- The job: give one row of balls its track on the moving carriage of a linear axis.
- Seat: a groove in the aluminium carriage, 7.76 mm wide, 4.4 mm deep and 148 mm long. The aluminium beside it may still be worked after fitting.
- Balls: 4.5 mm, with their centres 0.6 mm outside the seat's rim. They must hold the carriage up, down and sideways without play. An equal track faces this one in the fixed base.
- Load: up to about 65 N on a ball, up or down. Balls enter and leave at both ends, with the carriage running at up to 4 m/s.
- Moulded caps close both ends of the seat and must sit flat on the carriage.
- Greased, with some fine dust.
- 1,200 a year.

Small balls under load need a hard track, so this is 100Cr6, milled from flat bar, hardened and ground. At 7.8 mm wide it presses into the seat by 0.04 mm. Its two front edges have 0.6 mm chamfers, over which the carriage's aluminium is rolled to lock it in. It is 147.4 mm long, so it can't hold the end caps off.

The track is a gothic arch: two arcs of 2.34 mm radius, each touching the ball at 45°. With the facing track that makes four contacts, so one row takes load in every direction across the travel. The balls are 0.004 mm larger than the track, which removes the play. The seat alone may lie 0.02 mm out, so this track and its twin on the carriage's other side are ground to size in one setting after the strips are rolled in, and the balls are picked from grades 0.002 mm apart.

A ball shouldn't meet its full load at once. The track falls away by 0.02 mm between 12 and 3 mm from each end, then opens to 0.35 mm at the very end. A slot 1.5 mm wide along the bottom holds grease.

The model, in build123d:

```python
"""Carriage raceway.

X runs along the travel. The track is in the face z = 0, level with the seat's rim; on the carriage, Z points sideways, out of the seat.
"""

import math
from build123d import *

BALL_D = 4.5
ROW_GAP = 0.6  # ball centre to the face of each raceway
RACE_W = 7.8
RACE_T = 4.4
RACE_LEAD = 0.3
ARCH_R, PRELOAD = 0.52 * BALL_D, 0.004  # gothic arch, four contacts at 45 degrees; the ball is this much larger than its track
ARCH_OFFSET = (ARCH_R - (BALL_D - PRELOAD) / 2) * math.sqrt(0.5)
MOUTH, MOUTH_L, CROWN, CROWN_L = 0.35, 3, 0.02, 12  # every track opens at its ends, and a carriage's takes up its load gradually
RELIEF_W, RELIEF_DEPTH = 1.5, 2.8  # holds grease
STAKE = 0.6
CARRIAGE_L = 148
INSET_L = CARRIAGE_L - 0.6  # stays short of the end caps
UP = (0, 0, 1)
RIGHT = (1, 0, 0)
BACK = (0, 1, 0)
SIDES = (-1, 1)
HANGING = (Align.CENTER, Align.CENTER, Align.MAX)


def both_sides(half):
    return half + [(-p[0], *p[1:]) for p in reversed(half)]


def flipped(corners):
    return [(r, -z) for r, z in reversed(corners)]


def profile(corners, voids=(), plane=Plane.XY):
    """A sketch through corners (u, v) or (u, v, radius), less its voids."""
    with BuildSketch(plane) as sketch:
        for k, loop in enumerate([corners, *voids]):
            Polygon(*[p[:2] for p in loop], align=None, mode=Mode.SUBTRACT if k else Mode.ADD)
            for u, v, r in [p for p in loop if len(p) > 2 and p[2]]:
                fillet(sketch.vertices().sort_by_distance((u, v, 0))[0], r)
    return sketch.sketch


def track_flank(length, crowned):
    """(radius, x) along a flank of the arch, from end to end."""
    end = length / 2
    half = [(ARCH_R, end - CROWN_L), (ARCH_R + CROWN, end - MOUTH_L)] if crowned else [(ARCH_R, end - MOUTH_L)]
    half.append((ARCH_R + MOUTH, end))
    return flipped(half) + half


length = INSET_L
crowned = True

side, flank = RACE_W / 2, track_flank(length, crowned)
with BuildPart() as track:
    for s, mode in zip(SIDES, (Mode.ADD, Mode.INTERSECT)):
        centre = Plane((0, s * ARCH_OFFSET, ROW_GAP + ARCH_OFFSET), x_dir=UP, z_dir=BACK)
        revolve(profile([(0, -length / 2), *flank, (0, length / 2)], plane=centre), Axis(centre.origin, RIGHT), mode=mode)
with BuildPart() as strip:
    extrude(profile(both_sides([(side - RACE_LEAD, -RACE_T), (side, RACE_LEAD - RACE_T), (side, -STAKE), (side - STAKE, 0)]), plane=Plane.YZ), length / 2, both=True)
    Box(length, RELIEF_W, RELIEF_DEPTH, align=HANGING, mode=Mode.SUBTRACT)
    add(track.part, mode=Mode.SUBTRACT)

result = strip.part
```
